- Job: one of two ornamental handles by which a trophy cup is raised. The same piece should serve left and right.
- Datum: the centre of a 2.9 mm hole in the bowl's outer wall, which is upright there.
- A second hole, 3.4 mm, lies 54.1 mm lower and 12.9 mm further in. The wall there leans 7.6°, opening upward.
- Between the holes the wall falls back: 6 mm in at 25 mm down, then a step to 8 mm.
- The bowl's rim stands out 1.9 mm, from 9 mm above the datum.
- The wall is 0.6 mm steel. Fastenings may be reached from inside, through a 103 mm mouth, and must not show outside.
- Room: 45 mm outward.
- Load: 20 N upward anywhere on the handle.
- Gold-coloured, indoors; 10,000 a year.

Lifting at the outer edge, 35.5 mm from the wall, pulls the lower end away from the bowl with up to 18 N. So both ends are fastened.

At the top a post, 5 mm thick and 7 mm long, has a 2.25 mm hole for a thread-forming M2.5 screw. At the tail a peg, threaded M3, takes a nut inside the bowl. Tightened to 330 N it sees about 66 MPa, which rules out plastic. Die-cast zinc stands it and takes the scrollwork too. A 5 mm shoulder spreads the peg's load on the thin wall.

The body is a flat scroll 3 mm thick, so the die parts on its middle plane. Both faces carry veins 0.2 mm deep. After casting it is drilled and tumbled, the peg is turned and threaded, and the piece is plated with the thread capped.

It is weak sideways: a hard knock on the leaf will dent the bowl at the post before the handle gives.

CAD program (FreeCAD, mm):

```python
"""Handle."""

import FreeCAD as App
import Part
from FreeCAD import Vector

M3 = 3
SHEET = 0.6
BOWL_H = 120
MOUTH_R = 51.5
RIM_D = 2.5
BOWL = [(15.5, 0, 2), (16, 5.5, 1), (20.5, 6, 2), (21, 11.5, 1), (24.5, 12, 2), (25, 17.5, 1), (28.5, 18, 2), (29, 24, 1),
        (33, 24.5, 2.5), (35, 46.5, 1), (36.5, 46.7, 0.7), (36.5, 49.5, 1),  # lower tier and band
        (38, 49.7, 0.7), (42, 79.5, 1), (43.5, 79.7, 0.7), (43.5, 82.5, 1),  # middle tier and band
        (45.5, 82.7, 1.5), (MOUTH_R, 103, 15), (MOUTH_R, BOWL_H - SHEET - RIM_D / 2)]
POST_Z = 108
PEG_Z = 54
HANDLE_AT = Vector(MOUTH_R + SHEET, 0, POST_Z)
HANDLE_T, HANDLE_EDGE, HANDLE_CORNER = 3, 0.5, 0.6
HANDLE_OUTLINE = [
    ("polyline", [(4, -3.5), (4, 1.5), (6.5, 2), (7.5, 3), (9, 3.5), (9.5, 5), (11, 6), (11.5, 7.5), (13, 9.5), (14.5, 9)]),
    ("spline", [(15.5, 13), (17, 16), (20, 18.5), (22.5, 21), (24, 25), (25, 26.5)]),  # spur
    ("spline", [(26, 24), (26, 19.5)]),
    ("spline", [(29, 18), (32, 16.5), (35, 12), (35.5, 4), (32, -9.5), (25.5, -18), (17.5, -26), (13.5, -32.5)]),  # back
    ("polyline", [(11.5, -30)]),
    ("spline", [(5.5, -35), (-0.5, -41), (-6.5, -50), (-8.5, -56.5)]),  # tail
    ("spline", [(-6, -58), (-6, -61.5), (-9.5, -63), (-12.5, -59.5), (-12, -52), (-9, -45), (1, -32), (9, -25)]),
    ("polyline", [(10.5, -22.5), (12, -21.5), (10.5, -20), (11, -18), (13, -15.5), (15.5, -15), (14.5, -13.5),  # leaf
                  (15.5, -12), (13.5, -11.5), (11, -8.5), (14, -6), (15.5, -7), (16.5, -5.5), (19.5, -5), (20.5, -3.5),
                  (22, -4), (23, -3), (25, -3), (26, 0)]),
    ("spline", [(29, 2), (30.5, 5.5), (30, 10), (27.5, 13), (24.5, 14), (21.5, 13), (20, 9.5)]),  # scroll
    ("spline", [(22, 8.5), (23, 5.5), (21.5, 3), (18.5, 2.5), (15, 4.5)]),
    ("spline", [(12.5, 1.5), (9, -1), (6, -4)]),
]
VEIN_W, VEIN_DEPTH, TAIL_RIB_W = 0.7, 0.2, 1
VEINS = [
    [(25, 18.5), (23, 16.5), (20.5, 15), (17.5, 9.5), (19.5, 8)], [(25.5, 17.5), (27.5, 16), (29.5, 15), (33, 9), (30, 1)],
    [(14, 8), (14, 7), (14.5, 5.5)], [(12.5, 6.5), (11, 4.5), (11.5, 2.5)], [(8, 0.5), (9, 2), (10, 3)],
    [(27, -1), (31, 0), (34, 3)], [(26, -3), (29.5, -2.5), (32, -1.5)], [(21.5, -5), (26.5, -6), (32, -4)],
    [(17.5, -6.5), (20.5, -7.5), (24.5, -8)], [(14.5, -8), (18.5, -9.5), (22, -9.5)], [(13, -9), (14.5, -10), (16.5, -10.5)],
    [(18, -12.5), (20.5, -11.5), (22.5, -10.5)], [(21, -12.5), (25, -10.5), (28, -7.5)], [(16.5, -13.5), (23, -13.5), (28, -10)],
    [(12.5, -18), (16, -17), (20, -15.5)], [(12, -19.5), (14.5, -19), (17, -18)], [(13, -21), (18.5, -18.5), (22, -15.5)],
    [(11.5, -23.5), (13.5, -22), (16, -21)], [(20.5, -18.5), (23, -17), (25, -16.5)], [(12, -27), (13, -26), (14, -25.5)],
    [(11, -25.5), (12.5, -24), (14, -23.5)], [(16.5, -11.5), (17.5, -11), (18.5, -9.5)],
    [(22.5, 19), (23.5, 19.5), (25, 19.5)], [(19.5, 16), (21, 17), (22.5, 16.5)], [(17.5, 14.5), (18.5, 15), (20, 15)],
]
TAIL_RIB = [(10, -27.5), (1, -35.5), (-6.5, -45), (-10.5, -59), (-7.5, -59.5)]
POST_D, POST_LENGTH, POST_END = 5, 7, 2
HORN_AT, HORN_LEAN, HORN = Vector(4, 0, -0.5), 8, [(2, 0), (1.8, -4.5, 8), (0.6, -8, 0.6)]
PILOT_D, PILOT_DEPTH, PILOT_SINK = 2.25, 6, 2.7  # DIN 7500 core hole for M2.5
PEG_D = M3
PEG_LENGTH = 6
PEG_POINT = 0.5
PEG_SHOULDER_D, PEG_SHOULDER_H = 5, 1.5  # a little wider than the tail, to spread its load on the wall
PEG = [(PEG_D / 2 - PEG_POINT, -PEG_LENGTH), (PEG_D / 2, PEG_POINT - PEG_LENGTH), (PEG_D / 2, 0, 0.2),
       (PEG_SHOULDER_D / 2, 0), (PEG_SHOULDER_D / 2, PEG_SHOULDER_H, 1)]


def rounded_face(edges, radii):
    """The face inside this loop of XY edges, stood up in the XZ plane. Each radius rounds the start of its edge."""
    edges = list(edges)
    corners = [[] for _ in edges]
    for i, radius in enumerate(radii):
        if radius == 0:
            continue
        before, after = edges[i - 1], edges[i]
        corner = after.valueAt(after.FirstParameter)
        normal = before.tangentAt(before.LastParameter).cross(after.tangentAt(after.FirstParameter))
        fillet = Part.ChFi2d.FilletAPI(before, after, Part.Plane(Vector(), normal))
        fillet.perform(radius)
        arc, before, after = fillet.result(corner)
        middle = arc.valueAt((arc.FirstParameter + arc.LastParameter) / 2)
        corners[i] = [Part.Arc(before.valueAt(before.LastParameter), middle,
                               after.valueAt(after.FirstParameter)).toShape()]
        edges[i - 1], edges[i] = before, after
    loop = []
    for corner, edge in zip(corners, edges):
        loop += [*corner, edge]
    return Part.Face(Part.Wire(loop)).rotated(Vector(), Vector(1, 0, 0), 90)


def section(corners):
    """The face between these corners and the axis, ready to revolve."""
    corners = [(0, corners[0][1]), *corners, (0, corners[-1][1])]
    points = [Vector(c[0], c[1], 0) for c in corners]
    edges = [Part.LineSegment(a, b).toShape() for a, b in zip(points, points[1:] + points[:1])]
    return rounded_face(edges, [c[2] if len(c) > 2 else 0 for c in corners])


def arcs(points):
    """A smooth chain of arcs through these points."""
    points = [Vector(x, 0, z) for x, z in points]
    edges = [Part.Arc(*points[:3]).toShape()]
    for start, end in zip(points[2:], points[3:]):
        tangent = edges[-1].tangentAt(edges[-1].LastParameter)
        chord = end - start
        reach = tangent * chord.Length + chord  # halfway between the tangent and the chord
        middle = start + reach * (chord.Length ** 2 / (2 * reach.dot(chord)))
        edges.append(Part.Arc(start, middle, end).toShape())
    return Part.Wire(edges)


def vein(points, width):
    """A round-ended slot along these points, as deep on either side of the XZ plane."""
    face = Part.Face(arcs(points).makeOffset2D(width / 2))
    return face.translated(Vector(0, -VEIN_DEPTH, 0)).extrude(Vector(0, 2 * VEIN_DEPTH, 0))


def bowl_seat(z):
    """The placement that touches the outside of the bowl's wall at this height."""
    low, high = next((Vector(a[0], 0, a[1]), Vector(b[0], 0, b[1]))
                     for a, b in zip(BOWL, BOWL[1:]) if a[1] < z < b[1])
    up = (high - low).normalize()
    normal = Vector(up.z, 0, -up.x)
    return App.Placement(low + up * ((z - low.z) / up.z) + normal * SHEET, App.Rotation(Vector(0, 0, 1), normal))


def peg_seat():
    seat = bowl_seat(PEG_Z)
    return App.Placement(seat.Base - HANDLE_AT, seat.Rotation)


outline = []
current = Vector(*HANDLE_OUTLINE[-1][1][-1], 0)
for curve, points in HANDLE_OUTLINE:
    points = [current] + [Vector(x, y, 0) for x, y in points]
    if curve == "spline":
        spline = Part.BSplineCurve()
        spline.interpolate(points)
        outline.append(spline.toShape())
    else:
        outline += [Part.LineSegment(a, b).toShape() for a, b in zip(points, points[1:])]
    current = points[-1]
profile = rounded_face(outline, [HANDLE_CORNER] * len(outline))
handle = profile.translated(Vector(0, -HANDLE_T / 2, 0)).extrude(Vector(0, HANDLE_T, 0))
rims = [edge for edge in handle.Edges if abs(edge.CenterOfMass.y) > HANDLE_T / 4]
handle = handle.makeFillet(HANDLE_EDGE, rims)

# Veins in both faces
veins = vein(TAIL_RIB, TAIL_RIB_W + 2 * VEIN_W).cut(vein(TAIL_RIB, TAIL_RIB_W))
veins = veins.multiFuse([vein(points, VEIN_W) for points in VEINS]).removeSplitter()
for y in (-HANDLE_T / 2, HANDLE_T / 2):
    handle = handle.cut(veins.translated(Vector(0, y, 0)))

# Post, horn and peg
post = [(POST_D / 2, 0), (POST_D / 2, POST_LENGTH, POST_END)]
for place, corners in (
    (App.Placement(Vector(), App.Rotation(Vector(0, 1, 0), 90)), post),
    (App.Placement(HORN_AT, App.Rotation(Vector(0, 1, 0), -HORN_LEAN)), HORN),
    (peg_seat(), PEG),
):
    turned = section(corners).revolve(Vector(), Vector(0, 0, 1), 360)
    turned.Placement = place * turned.Placement
    handle = handle.fuse(turned)
pilot = Part.makeCylinder(PILOT_D / 2, PILOT_DEPTH, Vector(), Vector(1, 0, 0))
sink = Part.makeCone(PILOT_SINK / 2, 0, PILOT_SINK / 2, Vector(), Vector(1, 0, 0))
handle = handle.cut(pilot.fuse(sink))

result = handle
Part.show(result)
```
